Design the conductor from the incoming terminal to the trip coil of a breaker.

- Current: 80 A continuous, 6 kA for some milliseconds.
- Datum: terminal screw's axis, at the top of the cable space; x toward the coil, y up.
- Terminal: an M6 screw presses down on the conductor with about 3 kN while a cage, 9.1 mm wide inside and reaching 5.3 mm to each side along x, pulls the cable up from below. Cables are pushed in from the -x side. Above their mouth a plastic ledge carries the conductor's outer end; it begins at x -5.5, about y 1.1, and rises outward.
- Coil tail: 3.1 mm wide, its flat underside at y 10.1, from x 16.2 to 19.3; to be brazed.
- A 1.3 mm plastic wall lies below the way; its middle line runs from (9, -0.7) to (13.6, 6.4) and then level.
- A steel yoke ends above the way at y 12, just before the tail, from x 14.35 to 15.85.
- Dry indoor air; 300,000 a year.

A strip 8 x 1.5 mm gives 12 mm2, or 6.7 A/mm2, and passes the 9.1 mm cage with about half a millimetre on each side. ETP copper conducts best and the part needs no spring, so it comes from a progressive die and is silvered for the cable's contact.

The tongue lies flat under the screw. Its outer end turns up by 1.5 mm, so that strands slide under it instead of catching on the edge. Past the cage the strip climbs at about 57 degrees, alongside the plastic wall, and levels out as a pad at the height of the coil's tail. The pad ends flush with the tail and stays 1.9 mm below the yoke.

All bends have a 1.5 mm inner radius, one thickness, and run straight across the strip, so the blank is a plain rectangle.

The model, in CadQuery:

```python
"""Line plate. x and y run as in the brief, whose datum lies at (-35, 27.3) here; z runs across the strip, from its middle."""

from math import copysign
import cadquery as cq

MOUTH_TOP = 27.3
BAR_T, BAR_W, BAR_R = 1.5, 8, 2.25
AXIS = 44.5
COIL_WIRE = (3.1, 3.5)
COIL_R = 5.35
COIL_PITCH = 3.7
COIL_TURNS = 3
COIL_X = -11.7
PAD, PAD_END = AXIS - COIL_R - (COIL_WIRE[1] + BAR_T) / 2, (COIL_PITCH * COIL_TURNS - COIL_WIRE[0]) / 2  # the coil's tails lie flat on it
TONGUE = MOUTH_TOP + BAR_T / 2
TONGUE_TIP = [(40.65, TONGUE + 1.5), (38.5, TONGUE, BAR_R)]  # turned up: it leads the cable in and lies on a ledge above the mouth
LINE_PLATE = [*[(-x, *rest) for x, *rest in TONGUE_TIP], (-26.8, TONGUE, BAR_R), (-21.2, PAD, BAR_R), (COIL_X - PAD_END, PAD)]


def band(path, thickness):
    """The corners of a bent strip's edge view, from its middle line (x, y, and the radius of each bend)."""
    points = [cq.Vector(*p[:2]) for p in path]
    ways = [(b - a).normalized() for a, b in zip(points, points[1:])]
    sides = []
    for half in (thickness / 2, -thickness / 2):
        sides.append([])
        for point, (_, _, *radius), a, b in zip(points, path, ways[:1] + ways, ways + ways[-1:]):
            corner = point + cq.Vector(0, 0, half / (1 + a.dot(b))).cross(a + b)
            sides[-1].append((corner.x, corner.y, *[r - copysign(1, a.cross(b).z) * half for r in radius]))
    return sides[0] + sides[1][::-1]


def strip(path, thickness, width):
    corners = band(path, thickness)
    body = (
        cq.Workplane("XY")
        .workplane(offset=-width / 2)
        .polyline([c[:2] for c in corners])
        .close()
        .extrude(width)
    )
    for x, y, radius in (c for c in corners if len(c) == 3):
        body = body.edges(cq.selectors.NearestToPointSelector((x, y, 0))).fillet(radius)
    return body


plate = strip(LINE_PLATE, BAR_T, BAR_W)

result = plate
```
